Lower body of a toy car. Datum: ground at mid-car; x forward, y left, z up, mm.
- Upper body: joint at z 33.5, x −84 to 95, half width 41 (waist 38.5); fixings (−72.5, ±31, 45), (75, ±25, 36.5).
- Gearboxes, lowered in: seats x ±40.5 and ±64.3, y ±23, z 30.9; Ø13 axle bearings leave at x ±55, z 32.5.
- Board: (±9.5, ±24, 39).
- Water tank: feet (−72, ±21.4, 34.4); drips mustn't reach the battery.
- Rear panel: 55.4 wide, above the joint, but its Ø20 port at z 40.2 dips below it.
- Cell Ø14.5 × 52 along y, centre (−3.3, 4, 25.4), removed downward; the board's 5.2 × 10.2 connector passes down to it at (7.8, 15.3).
- Cover: 21.6 wide, y −33.2 to 31.3, 8 wide hook to 34.5; M2 screw at (0, −29.5).
- Switch: fixings (50, ±7.5, 21.6); its 2.9 square knob reaches down through the floor at (50, 0) and slides 3 along y.
- Body stays above z 12.
- 110 N from above; 100,000 yearly.

The gearboxes are lowered in from above, so the tub is an open tray that parts at the z 33.5 joint. It is injection moulded in ABS with 1.5 mm walls and 1° of draft on its sides. U-shaped mouths in the upper edge let the axle bearings drop in.

Gearboxes and tank stand on Ø4.8 posts with 1.75 mm pilots for 2.2 mm screws. Below the pilots the posts are cored from underneath, which keeps thick plastic, and so sink marks, out of the floor. The body screws sit deep in wells that open downward, so short screws still reach the joint.

The cell gets a bay with its own walls and roof. Two kerbs fence off the notch for the cover's hook, so water on the tub's floor can't run in there. Under the tank a 1.2 mm wall, up to z 25, pens in drips, and two 9 × 3 mm slots let them out.

Skids and tail ribs reach down to z 15.7.

CAD program (build123d, mm):

```python
"""Tub."""

from functools import cache
from math import radians, tan
from build123d import *

WALL = 1.5
DRAFT, FINE_DRAFT = 1.0, 0.6
LEAD_IN = 0.4
GAP = 0.15  # round the axle bearings, on which the shell comes to rest under a hand's weight
SWITCH_SCREW = (1.7, 4)
PILOT_D, CLEAR_D, HEAD_ROOM_D, BOSS_D = 1.75, 2.4, 4.8, 4.8
WHEEL_R = 32.5
AXLE_X = 55
AXLE_Z = WHEEL_R
MODULE = 0.5
STAGES = ((8, 22), (10, 28), (10, 42))  # driving and driven teeth, from the motor on
SPANS = [MODULE * sum(stage) / 2 for stage in STAGES]
MOTOR_AT = sum(SPANS)
CAN_FLATS = 15.1
CASE_WALL = 1.4
FLANGE_T = 1.6
BEARING_D = 13
CASE_SCREWS_AT = (-9.3, 14.5)
CASE_SCREW_Y = 23
BED_RIB_Y = 13
SEAM_Z, DECK_Z, FLOOR_Z = 33.5, 55.5, 16.5
TAIL_X = -84
HALF_W = 41
TAIL_R = 6.5
HIPS = ((-30.5, HALF_W), (-6.5, 30), (10.8, 30), (26, HALF_W))
WAIST_W = 38.5
WAIST = [(x + (to - x) * (HALF_W - WAIST_W) / (HALF_W - y), WAIST_W) for (x, _), (to, y) in (HIPS[:2], HIPS[:1:-1])]
NOSE = ((74, HALF_W), (87, 33), (95, 20))
AXLE_PADS = ((-AXLE_X, 37), (AXLE_X, 28))  # x, length
AXLE_PAD_OUT, AXLE_PAD_H, AXLE_PAD_R = 1, 11, 3
BODY_SCREWS = ((-72.5, 31, 45), (75, 25, 36.5))  # x, y, height of the joint
KEEL = ((TAIL_X, 25.5), (-75.5, FLOOR_Z), (78, FLOOR_Z), (NOSE[-1][0], 28))
BILGE_R = 4
DIFFUSER_RIBS, DIFFUSER_PITCH, DIFFUSER_W = 5, 6, 2
DIFFUSER = ((-82.6, 24), (-77.6, 15.7), (-66, 15.7), (-62, FLOOR_Z + 0.3))
SKID_AT, SKID_SIZE, SKID_Z = (-68.6, 27), (16.2, 16.6), 15.7
DRAIN_AT, DRAIN_D = (-80, 32.3), 2
PORT_LIP_R, PORT_LIP_OUT = 12.4, 0.5
SUMP_X, SUMP_W, SUMP_TOP, SUMP_WALL = -52, 35, 25, 1.2  # a walled sump under the tank catches drips
SUMP_SLOT_X, SUMP_SLOT = -69, (9, 3)  # two slots between the diffuser's ribs empty it
TABS_AT, TAB_W, TAB_UP = (-17, 17), 1.4, 2.5
POST_PILOT_DEPTH, POST_CORE_D = 5.5, 2.9  # tall posts are cored from below
CELL_L = 52
CELL_AT = (-3.3, 4, 25.35)
BAY_W, BAY_Y, BAY_ROOF = 22, (-25, 31.5), 33
CURB_X, CURB_Z = (2.3, 3.5), 30.3  # under the roof, it keeps the cell out of the connector's channel
XT30 = (5.2, 10.2)
XT30_AT = (7.8, 1, FLOOR_Z + WALL + XT30[1] / 2)  # where socket and plug meet
LEAD_HOLE_Y = 15.3  # in the roof; the socket passes it
LID_END = -33.4
LID_SCREW_Y = -29.5
LID_CUP_TOP = 19.7
TONGUE_W = 8
NAIL_NOTCH, KERB_TOP = (2.2, 8), 25
INSERT, INSERT_Z = (3, 4), 23.5  # diameter and height; M2 heat-set insert
SWITCH_X, SWITCH_Z, SWITCH_HOLES, SWITCH_THROW = 50, 21.6, 15, 3  # SS12F15G7 slide switch
SWITCH_KNOB = (2.9, 2.9, 7)
BOARD_Z = 39
BOARD_POST = (9.5, 24)
PORT_Z = 40.2
PORT_BOSS_D = 20
PANEL_W = 55.4
PANEL_TOP = 47.5
PANEL_R = 3
PANEL_GAP = 0.3
TANK_Z = (34.4, 51.9)
TANK_EAR = (-72, 21.4)
CUT = Mode.SUBTRACT


def lean(height, draft=DRAFT):
    return abs(height) * tan(radians(draft))


def between(rows, x):
    """The value at x on the straight lines through rows of (x, value)."""
    (x0, v0), (x1, v1) = next(((a, b) for a, b in zip(rows, rows[1:]) if x <= b[0]), rows[-2:])
    return v0 + (v1 - v0) * (x - x0) / (x1 - x0)


def pair(x, y):
    return (x, -y), (x, y)


def both_sides(half):
    """An anticlockwise outline from its left half, given from tail to nose."""
    return [(x, -y) for x, y in half] + list(reversed(half))


def inset(points, by):
    """An anticlockwise outline with each edge moved inward."""
    def inward(a, b):
        return Vector(a[1] - b[1], b[0] - a[0]).normalized()
    normals = [inward(a, b) for a, b in zip(points, [*points[1:], points[0]])]
    moved = [Vector(p) + (m + n) * (by / (1 + m.dot(n))) for p, m, n in zip(points, [normals[-1], *normals], normals)]
    return [(p.X, p.Y) for p in moved]


def outline(points, radius=0, rounded=None):
    """A polygon; its corners, or those listed in rounded, take the radius."""
    area = sum(a[0] * b[1] - a[1] * b[0] for a, b in zip(points, [*points[1:], points[0]]))
    with BuildSketch() as sketch:
        Polygon(*(points if area > 0 else points[::-1]), align=None)
        if radius:
            fillet([sketch.vertices().sort_by_distance(p)[0] for p in rounded or points], radius)
    return sketch.sketch


def discs(d, *places):
    with BuildSketch() as sketch:
        with Locations(*places or [(0, 0)]):
            Circle(d / 2)
    return sketch.sketch


def slabs(length, width, *places, radius=0, turn=0):
    with BuildSketch() as sketch:
        with Locations(*places or [(0, 0)]):
            if radius:
                RectangleRounded(length, width, radius, rotation=turn)
            else:
                Rectangle(length, width, rotation=turn)
    return sketch.sketch


def patch(xs, ys, radius=0):
    return slabs(abs(xs[1] - xs[0]), abs(ys[1] - ys[0]), (sum(xs) / 2, sum(ys) / 2), radius=radius)


def rise(sketch, start, end, draft=DRAFT, mode=Mode.ADD):
    """Extrudes a plan from height start to end and drafts its sides, so that it narrows on the way."""
    root = Plane((0, 0, start), z_dir=(0, 0, end - start))
    solids = [Solid.extrude(face.moved(Pos(Z=start)), (0, 0, end - start)) for face in (sketch if isinstance(sketch, list) else sketch.faces())]
    add([s.draft([f for f in s.faces() if abs(f.normal_at().Z) < 0.5], root, draft) if draft else s for s in solids], mode=mode)


def across(sketch, start, end, mode=Mode.ADD):
    """Extrudes a side view (x, z) from y = start to end."""
    extrude(Plane.XZ.offset(-start) * sketch, amount=end - start, dir=(0, 1, 0), mode=mode)


def along(sketch, start, end, mode=Mode.ADD):
    """Extrudes an end view (y, z) from x = start to end."""
    extrude(Plane.YZ.offset(start) * sketch, amount=end - start, dir=(1, 0, 0), mode=mode)


def bore(d, start, end, *places, lead=LEAD_IN):
    """A cored hole from its mouth at height start, with a lead-in."""
    way = 1 if end > start else -1
    rise(discs(d, *places), start, end, 0 if abs(end - start) < 8 else FINE_DRAFT, CUT)
    rise(discs(d + 2 * lead, *places), start, start + way * lead * 1.2, 45, CUT)


def case_screw_places():
    return [p for x in CASE_SCREWS_AT for p in pair(x, CASE_SCREW_Y)]


def rim_of(faces):
    return [e for f in faces for e in f.edges() if sum(e in g.edges() for g in faces) == 1]


def body_plan(half, wall):
    """The outline at the seam, or a line within it, rounded at the tail and at the hips."""
    corners = both_sides(half)
    points = inset(corners, wall)
    blended = [p for p, (x, y) in zip(points, corners) if abs(y) == HALF_W and x <= HIPS[-1][0]]
    return outline(points, TAIL_R - wall, blended)


def axle_pads(wall, way):
    """The raised pads round the axles, above (1) or below (-1) the seam."""
    with BuildPart() as part:
        for x, length in AXLE_PADS:
            rise(slabs(length - 2 * wall, 2 * (HALF_W + AXLE_PAD_OUT - wall), (x, 0)), SEAM_Z, SEAM_Z + way * (AXLE_PAD_H - wall))
        crown = part.edges().filter_by(Axis.Y).group_by(Axis.Z)[-1 if way > 0 else 0]
        fillet(crown, AXLE_PAD_R - wall)
    return part.solids()


def panel_outline(by):
    """The rear panel as seen from behind (y, z), grown by a margin."""
    half, top = PANEL_W / 2 + by, PANEL_TOP + by
    corners = [(-half, SEAM_Z - by), (half, SEAM_Z - by), (half - lean(top - SEAM_Z), top), (lean(top - SEAM_Z) - half, top)]
    with BuildSketch() as sketch:
        add(outline(corners, PANEL_R + by, corners[2:]))
        add(discs(PORT_BOSS_D + 2 * by, (0, PORT_Z)))
    return sketch.sketch


def wall_openings(reach):
    """The ways for the rear panel and the four axle bearings, which the seam divides."""
    r = BEARING_D / 2 + GAP
    with BuildPart() as part:
        along(panel_outline(PANEL_GAP), TAIL_X - reach, TAIL_X + WALL + 0.6)
        for x in (-AXLE_X, AXLE_X):
            mouth = [(x - r, AXLE_Z), (x + r, AXLE_Z), (x + r + 0.05, SEAM_Z), (x - r - 0.05, SEAM_Z)]
            for side in (-1, 1):
                across(discs(2 * r, (x, AXLE_Z)), side * (HALF_W - 2), side * (HALF_W + reach))
                across(outline(mouth), side * (HALF_W - 2), side * (HALF_W + reach))
    return part.solids()


@cache
def tub_form(wall=0.0):
    """The lower body, or with a wall the room inside it."""
    tail, nose = TAIL_X - 5, NOSE[-1][0] + 5
    keel = [(tail, between(KEEL, tail)), *KEEL[1:3], (nose, between(KEEL, nose)), (nose, DECK_Z), (tail, DECK_Z)]
    with BuildPart() as part:
        rise(body_plan([(TAIL_X, HALF_W), HIPS[0], *WAIST, HIPS[-1], *NOSE], wall), SEAM_Z, FLOOR_Z - 1)
        across(outline(inset(keel, wall), 2 * BILGE_R - wall, KEEL[1:3]), -2 * HALF_W, 2 * HALF_W, Mode.INTERSECT)
        fillet(rim_of([f for f in part.faces() if f.normal_at().Z < -0.3]), BILGE_R - wall)
        add(axle_pads(wall, -1))
    return part.part


def bay(wall):
    """The battery bay with the shelf for the lid's screw, and beside it the notch for a fingernail."""
    half = BAY_W / 2 + wall
    with BuildPart() as part:
        rise(patch((-half, half), (BAY_Y[0] - wall, BAY_Y[1] + wall), 1 + wall), FLOOR_Z, BAY_ROOF + wall)
        rise(patch((-half, half), (LID_END - wall, 0), 1 + wall), FLOOR_Z, LID_CUP_TOP + wall)
        rise(patch((0, half + NAIL_NOTCH[0]), (LID_END - wall, LID_END + NAIL_NOTCH[1] + wall), 1 + wall), FLOOR_Z, LID_CUP_TOP + wall)
    return part.part


def case_posts():
    return [(end * (AXLE_X - x), y) for end in (-1, 1) for x, y in case_screw_places()]


def tongue_notch():
    with BuildPart() as part:
        rise(patch((-TONGUE_W / 2 - 0.3, TONGUE_W / 2 + 0.3), (BAY_Y[1] - 1, BAY_Y[1] + WALL + 0.1)), FLOOR_Z, FLOOR_Z + 2 * WALL + 0.6, 2)
    return part.part


def on_port(x, way=1):
    return Plane((x, 0, PORT_Z), x_dir=(0, way, 0), z_dir=(way, 0, 0)).location


floor, case_seat = FLOOR_Z + WALL, AXLE_Z - FLANGE_T
board_posts = [p for x in (-BOARD_POST[0], BOARD_POST[0]) for p in pair(x, BOARD_POST[1])]
switch_posts = pair(SWITCH_X, SWITCH_HOLES / 2)
kerbs = [(side * (TONGUE_W / 2 + 1.6), (BAY_Y[1] + WAIST_W) / 2) for side in (-1, 1)]  # they wall the tongue's notch off from the floor
with BuildPart() as rib:
    across(outline([*DIFFUSER, (DIFFUSER[-1][0], DIFFUSER[0][1])], 4, DIFFUSER[1:2]), -DIFFUSER_W, DIFFUSER_W)
    rise(patch((TAIL_X, 0), (-DIFFUSER_W / 2 - 0.3, DIFFUSER_W / 2 + 0.3)), DIFFUSER[0][1], SKID_Z - 1, 3, Mode.INTERSECT)
with BuildPart() as lip:  # under the port
    with Locations(on_port(TAIL_X + WALL / 2, -1)):
        Cone(PORT_LIP_R + WALL, PORT_LIP_R - 0.4, WALL, align=(Align.CENTER, Align.CENTER, Align.MIN))
    rise(patch((TAIL_X - PORT_LIP_OUT, 0), (-HALF_W, HALF_W)), SEAM_Z, FLOOR_Z, mode=Mode.INTERSECT)
with BuildPart() as sump:
    rise(patch((TAIL_X - 5, SUMP_X), (-SUMP_W / 2, SUMP_W / 2), 2 + SUMP_WALL), SUMP_TOP, FLOOR_Z, -FINE_DRAFT)
    rise(patch((TAIL_X - 4, SUMP_X - SUMP_WALL), (SUMP_WALL - SUMP_W / 2, SUMP_W / 2 - SUMP_WALL), 2), SUMP_TOP, FLOOR_Z, FINE_DRAFT, CUT)
    add(tub_form(WALL / 2), mode=Mode.INTERSECT)
with BuildPart() as part:
    add(tub_form())
    add(lip.part)
    with GridLocations(0, DIFFUSER_PITCH, 1, DIFFUSER_RIBS):
        add(rib.part)
    rise(slabs(*SKID_SIZE, *pair(*SKID_AT), radius=1.5), floor, SKID_Z, 3)
    add(tub_form(WALL), mode=CUT)
    add(bay(WALL))
    for x, y, z in BODY_SCREWS:
        rise(discs(HEAD_ROOM_D + 2.6, *pair(x, y)), z + 1, floor - 0.2, -FINE_DRAFT)
    rise(discs(BOSS_D, *case_posts()), case_seat, floor, -FINE_DRAFT)
    rise(discs(BOSS_D, *pair(*TANK_EAR)), TANK_Z[0], floor, -FINE_DRAFT)
    rise(discs(BOSS_D, *board_posts), BOARD_Z, BAY_ROOF + 0.5, -DRAFT)
    rise(discs(HEAD_ROOM_D + 2.2, (0, LID_SCREW_Y)), INSERT_Z + INSERT[1] + 1 + WALL, LID_CUP_TOP + 0.5, -DRAFT)
    rise(discs(BOSS_D - 1, *switch_posts), SWITCH_Z, floor, -DRAFT)
    rise(slabs(CAN_FLATS - 4, TAB_W, *[p for end in (-1, 1) for p in pair(end * (AXLE_X - MOTOR_AT), BED_RIB_Y)]), AXLE_Z - CAN_FLATS / 2 - CASE_WALL, floor, -FINE_DRAFT)
    add(sump.part)
    rise(slabs(SUMP_WALL, WAIST_W - BAY_Y[1] - 2.6, *kerbs), KERB_TOP, floor, -FINE_DRAFT)
    for x in TABS_AT:
        rise(slabs(TAB_W, 2.1, *pair(x, WAIST_W - WALL - 0.85)), SEAM_Z, floor - 0.3, -FINE_DRAFT)
        rise(slabs(TAB_W, 1.8, *pair(x, WAIST_W - WALL - 1)), SEAM_Z, SEAM_Z + TAB_UP, 4)
    add(bay(0), mode=CUT)
    rise(patch(CURB_X, (CELL_AT[1] - CELL_L / 2 + 4, CELL_AT[1] + CELL_L / 2 - 8)), CURB_Z, BAY_ROOF + 0.3, -FINE_DRAFT)
    rise(slabs(1.2, 1.6, *[(x, BAY_Y[1] - 0.55) for x in (-0.7 * BAY_W / 2, 0.7 * BAY_W / 2)]), floor, BAY_ROOF + 0.3, -FINE_DRAFT)
    rise(patch((CELL_AT[0] - 0.6, CELL_AT[0] + 0.6), (BAY_Y[0] - 0.2, CELL_AT[1] - CELL_L / 2 - 0.4)), floor + 2, BAY_ROOF + 0.3, -FINE_DRAFT)
    add(tongue_notch(), mode=CUT)
    rise(slabs(XT30[0] + 0.6, XT30[1] + 0.8, (XT30_AT[0], LEAD_HOLE_Y), radius=0.5), BAY_ROOF, BAY_ROOF + WALL, 0, CUT)
    rise(slabs(SWITCH_KNOB[0] + 0.6, SWITCH_KNOB[1] + SWITCH_THROW + 0.6, (SWITCH_X, 0)), FLOOR_Z, floor, 0, CUT)
    for x, y, z in BODY_SCREWS:
        rise(discs(HEAD_ROOM_D, *pair(x, y)), z - WALL, SKID_Z - 1, -FINE_DRAFT, CUT)
        rise(discs(CLEAR_D, *pair(x, y)), z - WALL, z, 0, CUT)
        rise(discs(BOSS_D + 0.15, *pair(x, y)), z, z + 1, -15, CUT)
    for top, posts in ((case_seat, case_posts()), (TANK_Z[0], pair(*TANK_EAR))):
        bore(PILOT_D, top, top - POST_PILOT_DEPTH, *posts)
        rise(discs(POST_CORE_D, *posts), SKID_Z, top - POST_PILOT_DEPTH - WALL, DRAFT, CUT)
    bore(PILOT_D, BOARD_Z, BAY_ROOF + 1, *board_posts)
    rise(discs(HEAD_ROOM_D, (0, LID_SCREW_Y)), LID_CUP_TOP, INSERT_Z, mode=CUT)
    bore(INSERT[0], INSERT_Z, INSERT_Z + INSERT[1] + 1, (0, LID_SCREW_Y), lead=0.2)
    bore(0.8 * SWITCH_SCREW[0], SWITCH_Z, FLOOR_Z + 1, *switch_posts, lead=0.3)
    rise(discs(DRAIN_D, *pair(*DRAIN_AT)), FLOOR_Z, KEEL[0][1], 0, CUT)
    rise(slabs(*SUMP_SLOT, *pair(SUMP_SLOT_X, DIFFUSER_PITCH / 2), radius=1), FLOOR_Z, SUMP_TOP, DRAFT, CUT)
    add(wall_openings(2), mode=CUT)

result = part.part
```
